- Takes the torque of a robot's swing motor to a large gear. Datum: the motor's mounting face; depths are downward.
- Motor shaft: Ø35, 79 mm long, with a 10 mm key standing 3 mm out and an M8 thread in its end. 28.6 N m rated, 71 peak, 3,440 rpm.
- Gear: module 2.5, 128 teeth, 20°, at 200 mm centres, from depth 69.5 to 94.
- Oil seal 50 × 72 × 8: its lip runs at depth 11. Oil stands below it and must not reach the motor, not even along the key.
- The room below the seal is Ø100. Motor, pinion and seal go in together from above, the seal in a loose carrier round the pinion.
- No tooth grinding in the works.
- One for each of 300 robots a year.

The gear lies partly beyond the shaft's end, so the pinion is a long sleeve with its teeth at the far end. 32 teeth give 4:1 at 200 mm, and the 85 mm tip diameter passes the Ø100 room. The teeth run from depth 66 to 96 and overlap the gear on both sides.

Above them a Ø50 shank carries the seal. At 3,440 rpm the lip rubs at 9 m/s, so that track is induction-hardened and ground. It lies far from the teeth, which therefore keep their shape: they are finish-hobbed in 42CrMo4 that is tempered already.

The seal is pushed on over the shank's top end. A 0.5 mm chamfer would leave Ø49 there, 2.5 mm too wide, which can cut the lip. So that end has a 30° taper to Ø46.5, 3 mm long, with its edges rounded; it ends at depth 8, clear of the lip's track.

The bore is closed below, so a broach can't pass: the keyway is slotted, and runs out into a Ø44 groove at the bore's floor. Over the keyway's corners the shank still has 3.5 mm of wall. The taper and its rounded edge thin it to 1.5 mm at the top end, but the key starts only at depth 12, so nothing presses there.

An M8 screw holds the pinion to the shaft's end. Its head sits in a Ø20 recess on a bonded seal, which shuts the oil's way along the key.

The model, in CadQuery:

```python
"""Waist pinion."""

from math import acos, cos, degrees, pi, radians, sin, tan
import cadquery as cq


def polar(length, angle):
    return length * cos(radians(angle)), length * sin(radians(angle))


CLEAR = {3: 3.4, 4: 4.5, 5: 5.5, 6: 6.6, 8: 9, 10: 11, 12: 13.5, 16: 17.5, 20: 22}
SERVO_SHAFT, SERVO_SHAFT_L, SERVO_KEY = 35, 79, 10
KEYWAY_H = 3.4
GEAR_MODULE = 2.5
PINION_TEETH = 32
BACKLASH = 0.1
MOTOR_SEAL_BORE = 50
PINION_FROM, PINION_TO, PINION_SCREW, SLEEVE_FROM, KEYWAY_END = 66, 96, 88, 5, 9  # down from the motor's face; the keyway runs out into a groove at the bore's floor
PINION_SINK_D, PINION_GROOVE_D = 20, 44
LIP_TAPER_D, LIP_TAPER_L = 46.5, 3  # the shank's top end, over which the seal's lip is pushed on


def involute_wheel(teeth, workplane):
    """The outline of a 20 degree spur gear, with a tooth on +x."""
    pitch = GEAR_MODULE * teeth / 2
    base, root, tip = pitch * cos(radians(20)), pitch - 1.25 * GEAR_MODULE, pitch + GEAR_MODULE

    def half(r):
        roll, at_pitch = acos(min(base / r, 1)), radians(20)
        return degrees((pi * GEAR_MODULE / 2 - BACKLASH) / (2 * pitch) + tan(at_pitch) - at_pitch - tan(roll) + roll)

    outline = workplane.moveTo(*polar(root, -half(root)))
    for k in range(teeth):
        rising, falling = ([polar(r, 360 * k / teeth + side * half(r)) for r in (root, pitch, tip)] for side in (-1, 1))
        outline = (
            outline.threePointArc(rising[1], rising[2])
            .lineTo(*falling[2])
            .threePointArc(falling[1], falling[0])
            .lineTo(*polar(root, 360 * (k + 1) / teeth - half(root)))
        )
    return outline.close()


tip, shank = GEAR_MODULE * (PINION_TEETH + 2), MOTOR_SEAL_BORE
edge = 0.5
groove_top = KEYWAY_END - SERVO_SHAFT_L

# half section as (radius, z); the bevels at the teeth's ends run on past the tips
corners = [
    (tip / 2 - edge, -PINION_TO),
    (tip / 2 + edge, -PINION_TO + 2 * edge),
    (tip / 2 + edge, -PINION_FROM - 2 * edge),
    (tip / 2 - edge, -PINION_FROM),
    (shank / 2, -PINION_FROM),
    (shank / 2, -SLEEVE_FROM - LIP_TAPER_L),
    (LIP_TAPER_D / 2, -SLEEVE_FROM),
    (SERVO_SHAFT / 2 + edge, -SLEEVE_FROM),
    (SERVO_SHAFT / 2, -SLEEVE_FROM - edge),
    (SERVO_SHAFT / 2, groove_top),
    (PINION_GROOVE_D / 2, groove_top),
    (PINION_GROOVE_D / 2, -SERVO_SHAFT_L),
    (CLEAR[8] / 2, -SERVO_SHAFT_L),
    (CLEAR[8] / 2, -PINION_SCREW),
    (PINION_SINK_D / 2, -PINION_SCREW),
    (PINION_SINK_D / 2, -PINION_TO + edge),
    (PINION_SINK_D / 2 + edge, -PINION_TO),
]
section = cq.Sketch().polygon(corners + corners[:1])
for (x, z), radius in zip(corners[4:7], (4, 1, 0.5)):
    section = section.vertices(cq.selectors.NearestToPointSelector((x, z, 0))).fillet(radius).reset()

teeth = involute_wheel(PINION_TEETH, cq.Workplane("XY", origin=(0, 0, -PINION_TO))).extrude(PINION_TO)
keyway = cq.Workplane("XY", origin=(0, 0, groove_top)).box(
    SERVO_SHAFT / 2 + KEYWAY_H, SERVO_KEY, -groove_top, centered=(False, True, False)
)

result = (
    cq.Workplane("XZ")
    .placeSketch(section)
    .revolve(360, (0, 0, 0), (0, 1, 0))
    .intersect(teeth)
    .cut(keyway)
)
```
